As a pallet truck's forks rise, a crank on each side turns 44° and pushes the fork's roller down. This arm is the crank's input: links hold its tip while the crank's axis rises.

- Hub end: welded round a tube of 47.6 mm outside diameter.
- Tip: 155 mm from the tube's axis, with a lined bush 20 mm outside and 19 long for the links' pin. A link plate runs on each face.
- Load at the tip, nearly square to the arm with the forks down and 40° off square with them up: 6 kN in normal lifting, 13 kN in the worst overload.
- Passage: the arm works through a slot 28 mm wide in a wall that stands 39 to 47 mm from the tube's axis. With the arm pointing 18° below level, the slot's upper edge is 25 mm above that axis.
- Dry indoor use.
- Two per truck, 400 a year.

A flat lever is enough here, so it is laser-cut from 19.05 mm S355 plate. That thickness matches the bush's length and leaves about 4.5 mm on each side in the wall's slot.

The outline follows the bending moment, with a 34 mm radius round the tube tapering to 20 mm at the tip. Beside the tube the arm is about 64 mm deep. In the overload, 13 kN × 131 mm there gives about 130 MPa, well under the plate's yield. A larger hub would use up the gap under the slot's edge, which is only 4.3 mm at the closest.

The tube's hole is 47.8 mm, a slip fit for welding. At the tip, 10 mm of steel stand round the bush. Its seat is reamed to 20 mm after the arm is welded to the tube, so that it ends up parallel to the crank's axis, and it is masked when the crank is powder-coated.

CAD program (FreeCAD, mm):

```python
"""Long arm."""

import math
import FreeCAD as App
import Part
from FreeCAD import Vector


def polar(r, angle, centre=(0, 0)):
    return Vector(centre[0] + r * math.cos(math.radians(angle)), centre[1] + r * math.sin(math.radians(angle)), 0)


T19 = 19.05
SEAM = 0.1  # fit-up gap beside a welded plate
PIN_D = 16
CRANK_D = 47.625
CRANK_EYE_R = 34
LONG_ARM = 155


def lever(*eyes):
    """A face of circles (x, y, r), listed anticlockwise, and the tangents round them."""
    pairs = list(zip(eyes, eyes[1:] + eyes[:1]))
    ways = [math.degrees(math.atan2(b[1] - a[1], b[0] - a[0]) - math.acos((a[2] - b[2]) / math.dist(a[:2], b[:2]))) for a, b in pairs]
    edges = []
    for k, (a, b) in enumerate(pairs):
        start = ways[k - 1]
        sweep = (ways[k] - start) % 360
        edges.append(Part.Arc(polar(a[2], start, a), polar(a[2], start + sweep / 2, a), polar(a[2], start + sweep, a)).toShape())
        edges.append(Part.LineSegment(polar(a[2], ways[k], a), polar(b[2], ways[k], b)).toShape())
    return Part.Face(Part.Wire(edges))


def pierce(plate, t, d, points=((0, 0),)):
    """Holes through a plate that lies from z = 0 to t."""
    for x, y in points:
        plate = plate.cut(Part.makeCylinder(d / 2, t + 2, Vector(x, y, -1)))
    return plate


part = lever((0, 0, CRANK_EYE_R), (LONG_ARM, 0, 20)).extrude(Vector(0, 0, T19))
part = pierce(part, T19, CRANK_D + 2 * SEAM)
part = pierce(part, T19, PIN_D + 4, [(LONG_ARM, 0)])

result = part
Part.show(result)
```
